Each arm of a drone is a tube that carries leads from the hull to a motor pod. Rain can enter the pod and must not run on through the tube.

- The part closes a round bore of 25.8 mm at the tube's end; 12 mm of depth is free.
- Four leads pass through. From the bore's centre, two of 3.4 mm lie at (-7, 1) and (7, 1), and two of 2.0 mm at (7, 5.5) and (-7, -5.5).
- The leads can't be threaded through endwise.
- It must stay put under vibration and come out by hand for repairs.
- 400 a year.

Closed-cell foam seals by being squeezed and takes up no water. The disc is 26.8 mm across, 1 mm more than the bore, so it holds itself without glue and pulls out again. It is 4 mm thick.

The holes have the leads' own diameters. Once the disc is pressed into the bore, the foam closes on the insulation. From each hole a slit runs straight out to the rim, so a lead is laid in from the side. The slits are plain knife cuts that take out no foam; the model draws them 0.02 mm wide only to mark their lines. The bore takes 3.1 mm off the disc's circumference, and four slits 0.5 mm wide would use up 2.0 mm of that. A disc cut 0.4 mm too small loses only 1.9 mm, and such slits would let water through. With knife cuts, all of that 1.9 mm still presses the foam together. The closest two holes keep 1.8 mm of foam between them.

Everything is a flat outline through one thickness, so the part is cut from sheet in one step.

The part in CadQuery (millimetres):

```python
"""Bung."""

import math
import cadquery as cq

BUNG_D, BUNG_T, BUNG_SLIT = 26.8, 4, 0.02  # the slits are knife cuts, which take out no foam: their width here only marks the lines
POD_LANE_Y = 7
POD_LANE_Z = 5.5
POD_POWER_Z = 1
MOTOR_WIRE = 3.4
THIN_LEAD = 2
FAR = 400  # longer than any cut


BUNG_HOLES = [(-POD_LANE_Y, POD_POWER_Z, MOTOR_WIRE), (POD_LANE_Y, POD_POWER_Z, MOTOR_WIRE), (POD_LANE_Y, POD_LANE_Z, THIN_LEAD), (-POD_LANE_Y, -POD_LANE_Z, THIN_LEAD)]


def make_bung():
    """Grips the leads, which go in by its slits, and keeps the water of the pod out of tube and hull"""
    bung = cq.Workplane("XY").circle(BUNG_D / 2).extrude(BUNG_T)
    for x, y, d in BUNG_HOLES:
        hole = cq.Workplane("XY", origin=(x, y, 0)).circle(d / 2).extrude(FAR, both=True)
        slit = (
            cq.Workplane("XY", origin=(x, y, 0))
            .transformed(rotate=(0, 0, math.degrees(math.atan2(y, x))))
            .box(BUNG_D, BUNG_SLIT, FAR, centered=(False, True, True))
        )
        bung = bung.cut(hole).cut(slit)
    return bung


result = make_bung()
```
